On a water-tank scanner that is splashed daily, a vertical probe tube is held by two spring clips, and this piece carries the clips on the flat aluminium wall of a carriage and sets them plumb to within 0.05°. All heights are from one datum on its vertical centreline: the wall has 5.5 mm bolt holes for M5 at +32 and -66, and fixed 3 mm dowels, standing 4 mm proud, at +70 and -14 whose spacing may be out by 0.3 mm; each clip is held by two M3 screws that reach 3.4 mm in, at +59 and +45, and at -29 and -43. The tube's axis stands 15 mm off the face that the clips sit on, and a push on its stop brings 200 N downward. Access holes in the wall limit the width to 50 mm. Ten are made a year.

Plumb to 0.05° comes from the dowels, since bolts in clearance holes can't give it. The upper dowel fits a reamed 3.02 mm hole and locates the strip. The lower one stands in an upright slot, 3.05 wide and 4 long, which controls only the angle. The slot takes up 0.5 mm of spacing error each way. Side play of 0.035 mm either way over 84 mm is 0.024°.

The strip is 304 stainless, because it is splashed daily. At 4 mm it gives the M3 screws their full 3.4 mm of thread and lies flush with the dowels' ends.

The outline, 25 x 171 mm with 8 mm corners, is laser cut. Dowel hole, slot and threads are then machined in one set-up, so that the clips line up with the dowels.

The 200 N acts 19 mm from the wall. Over bolts 98 mm apart that adds only about 39 N of pull.

The part in build123d (millimetres):

```python
"""Clip strip."""

from build123d import *

M5_CLEAR = 5.5
M3 = 3
DOWEL_D = 3
DOWEL_FIT = 0.02
STRIP_W, STRIP_T, STRIP_TOP, STRIP_BOTTOM, STRIP_R = 25, 4, 93, -78, 8
STRIP_BOLT_Z, STRIP_DOWEL_Z = (32, -66), (70, -14)
DOWEL_SLOT_L, DOWEL_SLOT_W = 4, 3.05  # the upper dowel locates the strip; the lower one stands in this slot, and only sets it plumb
CLIP_Z = (52, -36)
CLIP_SCREW_PITCH = 14
BOTH = (-1, 1)
CARRIAGE_STRIP_HOLES = [(0, z) for z in STRIP_BOLT_Z]
CARRIAGE_DOWEL_HOLES = [(0, z) for z in STRIP_DOWEL_Z]
CLIP_SCREWS = [(0, z + s * CLIP_SCREW_PITCH / 2) for z in CLIP_Z for s in BOTH]
DOWEL_HOLE_AT, DOWEL_SLOT_AT = CARRIAGE_DOWEL_HOLES

with BuildPart() as strip:
    with BuildSketch():
        with Locations((0, (STRIP_TOP + STRIP_BOTTOM) / 2)):
            RectangleRounded(STRIP_W, STRIP_TOP - STRIP_BOTTOM, STRIP_R)
        with Locations(DOWEL_SLOT_AT):
            SlotOverall(DOWEL_SLOT_L, DOWEL_SLOT_W, rotation=90, mode=Mode.SUBTRACT)
    extrude(amount=STRIP_T)
    with Locations(*CARRIAGE_STRIP_HOLES):
        Hole(M5_CLEAR / 2)
    with Locations(DOWEL_HOLE_AT):
        Hole((DOWEL_D + DOWEL_FIT) / 2)
    with Locations(*CLIP_SCREWS):
        Hole(M3 / 2)

result = strip.part
```
